A linear actuator raises and lowers the steel brush deck of a scrubbing robot. Its rod ends in an eye, 22 mm across and 19 mm wide, with a 9.95 mm pin through it. I need the ear that joins this pin to the deck; one stands on each side of the eye, 21 mm apart inside.

Datum is the deck's top face. With the deck hanging, the pin's centre is 42 mm above it and pulls upward. Once the brushes touch the floor the deck must float. The pin then has to move up to 30 mm toward the deck without pushing on it: 15 mm for brush wear and 15 mm so that the deck can ride over a sill.

The actuator can pull 1,000 N, shared by the two ears. Water and detergent drip on them. That makes 600 a year.

The ear has to pull but not push, so the pin runs in a slot. It is 10.2 mm wide and 30 mm between end centres: the pin hangs the deck from the top end, and has the full 30 mm to run down as the deck floats.

It is a flat 4 mm plate of S235, laser cut, welded upright on the deck and powder coated, with the slot masked to keep its fit. The weld is a 3 mm fillet along the outer face and round both ends, which keep the pull from prising its root open. The inner face gets none: at the bottom of its run the eye is 12 - 11 = 1 mm above the deck, and would strike a fillet on the inner face. The masked slot is bare steel, so it is greased at assembly and at each service to keep rust from jamming the pin. The ear is 24 mm wide and ends 12 mm above the pin's upper position. That leaves 6.9 mm of steel all round the slot, including the strip between its lower end and the deck.

At 500 N per ear the two sides of the slot carry 500 / (2 × 6.9 × 4) = 9 MPa, and the pin presses with 500 / (9.95 × 4) = 13 MPa. Both are low, so wear and handling set the size rather than strength. The weld carries more, as it lies about 3 mm outside the ear's middle. Even without its ends, its 2.1 mm throat would see 500 / (24 × 2.1) = 10 MPa of pull and 500 × 3 / (24 × 2.1² / 6) = 85 MPa of bending, together about half of the 200 MPa that a fillet on S235 may carry.

The model, in OpenSCAD:

```openscad
// Deck lug. The origin is the pin's centre with the deck hanging, 42 above the deck's top face; z points up.

$fn = 96;

PLATE_T = 4;
BRUSH_WEAR = 15;
DECK_Z = 116;
DECK_ROD_Z = 158;
DECK_RISE = 15;  // with new brushes the deck still rides over a sill this high
PIN_HOLE = 10.2;
EAR_R = 12;      // half the width, and the height above the pin
CORNER_R = 11;

height = DECK_ROD_Z - DECK_Z;
slot = BRUSH_WEAR + DECK_RISE;

module outline() {
    hull() {
        translate([-EAR_R, -height])
            square([2 * EAR_R, height]);
        for (x = [-1, 1])
            translate([x * (EAR_R - CORNER_R), EAR_R - CORNER_R])
                circle(r = CORNER_R);
    }
}

module pin_slot() {
    hull()
        for (y = [-slot, 0])
            translate([0, y])
                circle(d = PIN_HOLE);
}

module ear() {
    rotate([90, 0, 0])
        linear_extrude(PLATE_T, center = true)
            difference() {
                outline();
                pin_slot();
            }
}

ear();
```
